- Magnetises one tooth of a three-phase servo motor. Four in series make a phase; the phases are joined in star.
- Duty: 1.5 A continuous, 8 A peak, from a 400 V drive. Wanted: 0.8 Nm continuous, and 8,000 rpm.
- Estimated yield for each turn on every tooth: 0.0124 Nm per ampere (9% less with magnets at 100 °C), and 0.75 V per 1,000 rpm between terminals.
- Insulated tooth: 3.6 mm wide. Rounded bridges at both ends stand 2.7 mm beyond the 75 mm iron.
- Room: 13.6 to 21.0 mm from the motor axis, between two insulating walls. Sideways it ends at planes 15° from the tooth's centreline, less 0.25 mm for paper.
- Connection board: 7 mm behind the iron, 1.6 mm thick, with holes on the tooth's centreline at 14.9 and 20.2 mm radius.
- Surroundings: epoxy, which carries the heat to the housing.
- 120,000 a year.

Torque sets the turns, and the slot then sets the wire. At 1.5 A, 48 turns give 48 × 0.0124 × 1.5 = 0.89 Nm cold, and 48 × 0.0124 × 0.91 × 1.5 = 0.81 Nm with warm magnets. With 44 turns it would be 0.82 Nm cold, but only 0.74 Nm warm, 7% too little. The 48 turns generate 48 × 0.75 × 8 = 288 V at 8,000 rpm, which leaves the drive a margin below 400 V.

The coil is wound in layers of enamelled copper straight on its tooth, and potted later.

- **Wire 0.53 mm:** 48 × 0.221 = 10.6 mm² of copper lies in 18.5 mm² of room on each side. A mean turn is 173 mm long, so a phase has 4 × 48 × 0.173 × 0.0172/0.221 = 2.6 Ω. The motor then loses 3 × 1.5² × 2.6 = 17.5 W cold, where 44 turns of 0.56 mm would lose 14 W: the price of the warm torque.
- **Wedge shape:** the coil widens from 6.8 mm near the bore to 10.7 mm at the yoke, as the slot does. With straight sides it would have only 1.6 × 7.2 = 11.5 mm² a side, too little for round wire.
- **Tails:** both ends leave at the rear and stand 0.8 mm through the board for soldering.

The part in CadQuery (millimetres):

```python
"""Coil."""

from math import radians, tan
import cadquery as cq

SLOTS = 12
STACK = 75
TOOTH = 3.2
YOKE_X = 21.2
LINER_T = 0.2
CAP_T = 1.2
CAP_H = 7
COIL_X = (13.7, 20.9)
COIL_GAP = 0.27
WIRE = 0.53  # 48 turns
TAIL_R = (14.9, 20.2)
BOARD_T = 1.6
PITCH = 360 / SLOTS
SLOT_SLOPE = tan(radians(PITCH / 2))

eye, length = TOOTH + 2 * LINER_T, STACK + 2 * CAP_T + TOOTH - 0.2
wide = 2 * (COIL_X[0] * SLOT_SLOPE - COIL_GAP)

coil = (
    cq.Workplane("YZ", origin=(COIL_X[0], 0, STACK / 2))
    .slot2D(length + wide - eye, wide, 90)
    .extrude(COIL_X[1] - COIL_X[0], taper=-PITCH / 2)
)
opening = (
    cq.Workplane("YZ", origin=(0, 0, STACK / 2))
    .slot2D(length, eye, 90)
    .extrude(YOKE_X)
)
# start and end of the wire
tails = (
    cq.Workplane("XY", origin=(0, 0, STACK + 3.5))
    .pushPoints([(r, 0) for r in TAIL_R])
    .circle(WIRE / 2)
    .extrude(CAP_H + BOARD_T + 0.8 - 3.5)
)

result = coil.cut(opening).union(tails)
```
